Inside a toy robot's chest a nylon worm slows the upright drive shaft by 10:1 and turns a crank axle that swings both arms. The worm has a single start, an 8 mm pitch diameter and a lead of 3.14 mm; its axis passes 9 mm from that of the 2 mm knurled steel axle, at right angles. Design the wheel for that axle. Measured from the worm's axis, the housing's walls stand 5.6 mm to either side. The wheel turns at 48 rpm, greased. If a child holds both arms, it takes up to 90 N mm before the clutches give. It must not slip on the axle. One per toy, 200,000 a year.

A single-start worm at 10:1 asks for ten teeth, and the 9 mm spacing leaves a 10 mm pitch circle, so module 1. Acetal runs well on the nylon worm, and moulding gives teeth, hub and bore in one shot.

I keep the teeth straight rather than twisted to the worm's 7 degree lead, so that the mould opens without turning. They touch only at a spot some 1.3 mm off the middle of the 3.5 mm face, where the thread leans toward them, and 0.22 mm of backlash gives the leaning thread room. At 90 N mm a tooth takes 90 / 5 = 18 N. With sharp corners at its root the tooth would be only 1.12 mm thick there, which gives a form factor of 0.12 with the load at the tip, and so near one end only about 2.5 mm of the root shares the load: that is 18 / (2.5 × 1 × 0.12) = 60 MPa. This is too close to acetal's yield of about 65 MPa, as acetal cracks at sharp corners. So I round the roots to 0.3 mm, which stays below the worm's reach, raises the form factor to 0.14 and brings the stress down to 18 / (2.5 × 1 × 0.14) = 51 MPa.

The hub is 9.8 mm long, far wider than the teeth, because the grip on a 2 mm axle is the harder task. It is pressed on with a 1.98 mm bore and stays 0.7 mm clear of both walls.

The part in CadQuery (millimetres):

```python
"""Worm wheel."""

import math
import cadquery as cq

WALL = 1.6
PRESS_D = 1.98
WORM_MODULE = 1
WORM_WHEEL_TEETH = 10
HEAD_X = 7.2


def spur(teeth, module, addendum, backlash):
    """An involute gear's outline, 20 degrees, with a tooth on +x."""
    pressure, pitch = math.radians(20), module * teeth / 2
    base, root, tip = pitch * math.cos(pressure), pitch - module * 1.25, pitch + module * addendum
    middle, step = (base + tip) / 2, 2 * math.pi / teeth

    def involute(a):
        return math.tan(a) - a

    def half(r):
        return (module * math.pi / 2 - backlash) / (2 * pitch) + involute(pressure) - involute(math.acos(min(base / r, 1)))

    def polar(r, a):
        return (r * math.cos(a), r * math.sin(a))

    gear = cq.Workplane("XY").moveTo(*polar(root, -half(base)))
    for k in range(teeth):
        a = k * step
        if k:
            gear = gear.lineTo(*polar(root, a - half(base)))
        gear = (
            gear.lineTo(*polar(base, a - half(base)))
            .threePointArc(polar(middle, a - half(middle)), polar(tip, a - half(tip)))
            .lineTo(*polar(tip, a + half(tip)))
            .threePointArc(polar(middle, a + half(middle)), polar(base, a + half(base)))
            .lineTo(*polar(root, a + half(base)))
        )
    return gear.close()


def revolved(profile):
    """The corners (r, z) revolved about z."""
    return cq.Workplane("XZ").polyline(profile).close().revolve(360, (0, 0, 0), (0, 1, 0))


def bore(d, z0, z1):
    """A shaft's bore along z with a lead-in at each end."""
    return revolved([(0, z0), (d / 2 + 0.25, z0), (d / 2, z0 + 0.3), (d / 2, z1 - 0.3), (d / 2 + 0.25, z1), (0, z1)])


WORM_WHEEL_HUB = HEAD_X - WALL - 0.7
ROOT_ROUND = 0.3  # acetal cracks at sharp roots

wheel = (
    spur(WORM_WHEEL_TEETH, WORM_MODULE, 0.95, 0.22)
    .extrude(2 * 1.75)
    .translate((0, 0, -1.75))
    .edges("|Z")
    .filter(lambda edge: math.hypot(edge.Center().x, edge.Center().y) < 4)  # only the roots lie so near the axis
    .fillet(ROOT_ROUND)
)
hub = revolved([(0, -WORM_WHEEL_HUB), (2.5, -WORM_WHEEL_HUB), (2.6, 0), (2.5, WORM_WHEEL_HUB), (0, WORM_WHEEL_HUB)])

result = wheel.union(hub).cut(bore(PRESS_D, -WORM_WHEEL_HUB, WORM_WHEEL_HUB))
```
